Each road wheel of our tracked robot turns on two sealed 6000 bearings, 10 × 26 × 8 mm, on a fixed 10 mm axle. Their inner rings are 15.1 mm across and face each other 28 mm apart. An M8 locknut clamps them against the axle's shoulder, with up to 15 kN if it is overtightened, and something between them has to take that force. The outer rings are pressed into the wheel, which has two shoulders 27.8 mm apart between them: the first ring goes home, and the second stays 0.2 mm off its shoulder.

The balls must not be loaded by the nut, and nothing may rub on the seals. The space is closed, but some damp gets in. The fitter slides the part over the axle by hand. 1000 a year.

A plain tube between the inner rings does this: the nut's force goes from ring to ring and past the balls. Its 28 mm is 0.2 more than the distance between the wheel's shoulders, so the inner rings are clamped before the outer ones can be squeezed. For this the second bearing is pressed in by both its rings, and only until it meets the tube: with its outer ring driven home, the balls would be loaded sideways. Both lengths must also be held to ±0.05 mm, which leaves a gap of at least 0.1; at the general ±0.2 it could vanish.

Outside it is 14 mm, just under the ring's 15.1, so it bears on the ring and stays off the seal. The bore is 10.2 mm and slides over the axle. With 0.3 mm chamfers outside, and the ring's own corner of 0.3 to 0.6 mm at its bore, each end bears on 43 to 53 mm², and 15 kN presses there with up to some 350 MPa. Cold-drawn 11SMnPb30 yields at about 400 MPa and takes that; a soft aluminium tube would settle and let the nut's tension go.

The steel also cuts cleanly from bar on a lathe, with both faces square to the bore. Black zinc keeps the damp off.

The model, in CadQuery:

```python
"""Wheel spacer."""

import cadquery as cq

WHEEL_W = 64
WHEEL_RECESS = 10
WHEEL_BEARING = (10, 26, 8, 15.1)  # 6000-2RS C3: bore, outside, width, inner ring
WHEEL_SPAN = WHEEL_W - 2 * WHEEL_RECESS  # over both bearings

bearing = WHEEL_BEARING
span = WHEEL_SPAN

d, length = bearing[0], span - 2 * bearing[2]
spacer = (
    cq.Workplane("XY")
    .circle((d + 4) / 2)
    .extrude(length)
    .faces("<Z or >Z")
    .edges()
    .chamfer(0.3)
    .cut(cq.Workplane("XY").circle((d + 0.2) / 2).extrude(length))
)

result = spacer
```
